- Front end shield of a 130 mm servo motor. It carries the whole motor, up to 11.5 kg, on the machine and holds the shaft's fixed bearing. 20,000 a year.
- Datum: the mounting face, with distances to the rear positive.
- Machine: 130 mm square, pilot 110 h7 x 5 high, four M8 bolts on a 145 circle.
- Housing: bore 120, end face at 14. Its four M6 threads lie on a 133 circle, 14° clockwise of the M8 bolts seen from the shaft end. An O-ring 117 x 1.5 seals the joint.
- Bearing 25 x 52 x 15, front face at 7, inner ring 33.6 outside. A plate of 45 bore and 76 outside clamps it from behind with three M4 on a 64 circle.
- Shaft seal 40 outside x 7, front face at -4. A 33 mm circlip passes to the bearing from the front.
- Winding: a live ring, 82 mm inside and 115 outside, that reaches into the room behind the flange. Its front end lies at 18 within 100 mm diameter and at 23 beyond. Metal stays 2.5 mm away from it.
- Loads: 1,400 N across the bearing, 300 N along it both ways, 25 N m.
- Coolant splash, IP65.

The corners must be solid for the M8 bolts, 14 mm thick, while the middle can be thin. Pressure casting would leave pores in such corners, so this is A356 cast in a gravity die, then turned and drilled.

The room behind the face is cored to a 5 mm web. Six ribs 3 mm thick tie the bearing hub to the rim and carry the 1,400 N outward. The hub wall is 4.5 mm. It ends 0.15 mm short of the bearing's rear face, so the plate always clamps the ring. The shoulder is relieved inside 45 mm and bears on the outer ring only. The 36 mm opening in front of it lets the circlip through.

The spigot is 6.5 mm long with 0.06 mm of play. Its O-ring groove lies next to the joint, so a 3.1 mm land centres the flange before the ring enters. The M6 heads sink 6.5 mm into the mounting face, below the machine's surface.

The part in build123d (millimetres):

```python
"""Front flange."""

import math
from build123d import *

FRAME = 130
FLANGE_T = 14
FLANGE_CORNER = 6
PILOT_D = 109.98  # 110 h7
PILOT_H = 5
MOUNT_CIRCLE = 145  # the frame's standard circle, for M8 bolts, which a gearbox must fit
MOUNT_HOLE = 9
DRAFT_OUT = 1.5
DRAFT_IN = 3
CAST_R = 1.5
RIB_T = 3  # ribs in the shields
RIB_R = 1.4
LEAD_IN = 0.5
THREADS = {3: (0.5, 2.5, 3.4), 4: (0.7, 3.3, 4.5), 6: (1, 5, 6.6)}
DRILL_POINT = 140
TIE_CIRCLE = 133
TIE_ANGLE = -31
TIE_SEAT_D = 11
TIE_SEAT_DEPTH = 6.5
FRONT_BORE = 120
SPIGOT_L = 6.5  # a land of 3.1 leads, and centres the shield before its O-ring enters
SPIGOT_PLAY = 0.06
SPIGOT_WALL = 3.2
GROOVE_W = 2
GROOVE_DEPTH = 1.2
GROOVE_FROM_FACE = 1
RIM_BORE = 100
RECESS_Z = -2
BOSS_D = 72
BOSS_Z = -4.5
SEAL_STEP_D = 44  # a shallow ring round the seal
SEAL = (25, 40, 7)  # shaft, bore, width
SEAL_Z = -4
SEAL_FLOOR = SEAL_Z + SEAL[2]
FLANGE_WEB_BORE = 36
FRONT_BEARING = (25, 52, 15, 33.6)  # 6205: bore, outside, width, inner ring
FRONT_BEARING_Z = 7
COLLAR_Z = FRONT_BEARING_Z + FRONT_BEARING[2]
BEARING_RELIEF = (45, 0.5)  # the shoulder bears on the outer ring only
FRONT_HUB_D = 61
FRONT_HUB_Z = COLLAR_Z - 0.15  # the retainer clamps the outer ring even if that is 0.12 narrow
FLANGE_POCKET_Z = 3
FLANGE_RIBS = 6
FLANGE_RIB_Z = 12
RETAINER_CIRCLE = 64
RETAINER_SCREWS = 3
M4_BOSS_D = 9
M4_THREAD = 10


def polar(radius, angle):
    return radius * math.cos(math.radians(angle)), radius * math.sin(math.radians(angle))


def lean(height, angle):
    return height * math.tan(math.radians(angle))


MOUNT_HOLES = [polar(MOUNT_CIRCLE / 2, 45 + 90 * k) for k in range(4)]
TIE_HOLES = [polar(TIE_CIRCLE / 2, TIE_ANGLE + 90 * k) for k in range(4)]
RETAINER_HOLES = [polar(RETAINER_CIRCLE / 2, 360 / RETAINER_SCREWS * k) for k in range(RETAINER_SCREWS)]


def half_section(points):
    """A section to revolve, from (radius, z) or (radius, z, corner radius)."""
    with BuildSketch(Plane.XZ) as section:
        Polygon(*[p[:2] for p in points], align=None)
        for r, z, corner in [p for p in points if len(p) == 3]:
            fillet(section.vertices().sort_by_distance((r, z, 0))[0], corner)
    return section.sketch


def drill_depth(size, depth):
    return depth + 3 * THREADS[size][0]


def tapped_hole(size, depth):
    """A blind tapped hole from z = 0 downward, with the tap drill's run-on and point."""
    core, floor = THREADS[size][1] / 2, drill_depth(size, depth)
    with BuildPart() as hole:
        revolve(half_section([(0, 0), (size / 2, 0), (size / 2, -depth), (core, -depth), (core, -floor), (0, -floor - lean(core, 90 - DRILL_POINT / 2))]), Axis.Z)
    return hole.part


def spigot(bore, face, way):
    """A shield's spigot with its O-ring groove, from the joint face to the tip."""
    r = (bore - SPIGOT_PLAY) / 2
    steps = [(r, 0), (r, GROOVE_FROM_FACE), (r - GROOVE_DEPTH, GROOVE_FROM_FACE), (r - GROOVE_DEPTH, GROOVE_FROM_FACE + GROOVE_W),
             (r, GROOVE_FROM_FACE + GROOVE_W), (r, SPIGOT_L - 0.4), (r - 0.4, SPIGOT_L)]
    return [(radius, face + way * z) for radius, z in steps]


def flange_pocket():
    """The cored room behind the flange, from the spigot's tip to the hub's end."""
    outer, tip = FRONT_BORE / 2 - SPIGOT_WALL, FLANGE_T + SPIGOT_L
    return [(outer, tip), (outer - lean(tip - FLANGE_POCKET_Z, DRAFT_IN), FLANGE_POCKET_Z, CAST_R),
            (FRONT_HUB_D / 2 + lean(FRONT_HUB_Z - FLANGE_POCKET_Z, DRAFT_IN), FLANGE_POCKET_Z, CAST_R), (FRONT_HUB_D / 2, FRONT_HUB_Z)]


def flange_recess():
    """The ring steps in the pilot, from the boss to the rim."""
    return [(BOSS_D / 2 - 0.5, BOSS_Z, 0.8), (BOSS_D / 2 + 0.3, RECESS_Z, 0.8), (RIM_BORE / 2 - 0.6, RECESS_Z, 0.8), (RIM_BORE / 2, -PILOT_H)]


def flange_ribs():
    """Ribs and retainer bosses in the flange's pocket."""
    with BuildPart() as ribs:
        with BuildSketch(Plane.XY.offset(FLANGE_RIB_Z)):
            with PolarLocations((FRONT_HUB_D + FRONT_BORE - SPIGOT_WALL) / 4, FLANGE_RIBS):
                Rectangle((FRONT_BORE - FRONT_HUB_D - SPIGOT_WALL) / 2, RIB_T)
        extrude(amount=FLANGE_POCKET_Z - FLANGE_RIB_Z - 1, taper=-DRAFT_IN)
        high = FRONT_HUB_Z - FLANGE_POCKET_Z + 1
        with Locations(*[(x, y, FRONT_HUB_Z) for x, y in RETAINER_HOLES]):
            Cone(M4_BOSS_D / 2 + lean(high, DRAFT_IN), M4_BOSS_D / 2, high, align=(Align.CENTER, Align.CENTER, Align.MAX))
    return ribs.part


def rib_roots(edges):
    """Of the edges where ribs and bosses meet a casting, those below the hub's end."""
    return [edge for edge in edges if edge.center().Z < FRONT_HUB_Z - 1]


def flange_bore():
    """Bearing seat, web and seal seat, from the hub's end to the front."""
    seat, seal, relief = FRONT_BEARING[1] / 2, SEAL[1] / 2, FRONT_BEARING_Z - BEARING_RELIEF[1]
    return [(seat + LEAD_IN, FRONT_HUB_Z), (seat, FRONT_HUB_Z - LEAD_IN), (seat, FRONT_BEARING_Z), (BEARING_RELIEF[0] / 2, FRONT_BEARING_Z),
            (BEARING_RELIEF[0] / 2 - BEARING_RELIEF[1], relief), (FLANGE_WEB_BORE / 2, relief),
            (FLANGE_WEB_BORE / 2, SEAL_FLOOR), (seal, SEAL_FLOOR), (seal, SEAL_Z + 1), (seal + 0.35, SEAL_Z), (SEAL_STEP_D / 2, SEAL_Z), (SEAL_STEP_D / 2, BOSS_Z)]


with BuildPart() as flange:
    with BuildSketch(Plane.XY.offset(FLANGE_T)):
        RectangleRounded(FRAME, FRAME, FLANGE_CORNER)
    extrude(amount=-FLANGE_T, taper=DRAFT_OUT)
    Hole(FRONT_BORE / 2 - 2)
    pilot = [(PILOT_D / 2 - LEAD_IN, -PILOT_H), (PILOT_D / 2, LEAD_IN - PILOT_H), (PILOT_D / 2, 0), (FRONT_BORE / 2, 0)]
    revolve(half_section([*pilot, *spigot(FRONT_BORE, FLANGE_T, 1), *flange_pocket(), *flange_bore(), *flange_recess()]), Axis.Z)
    add(flange_ribs())
    fillet(rib_roots(flange.edges(Select.NEW)), RIB_R)
    with Locations(*MOUNT_HOLES):
        Hole(MOUNT_HOLE / 2)
    with Locations(Plane(origin=(0, 0, 0), z_dir=(0, 0, -1), x_dir=(1, 0, 0))):
        with Locations(*[(x, -y) for x, y in TIE_HOLES]):
            CounterBoreHole(THREADS[6][2] / 2, TIE_SEAT_D / 2, TIE_SEAT_DEPTH, FLANGE_T)
    with Locations(*[(x, y, FRONT_HUB_Z) for x, y in RETAINER_HOLES]):
        add(tapped_hole(4, M4_THREAD), mode=Mode.SUBTRACT)

result = flange.part
```
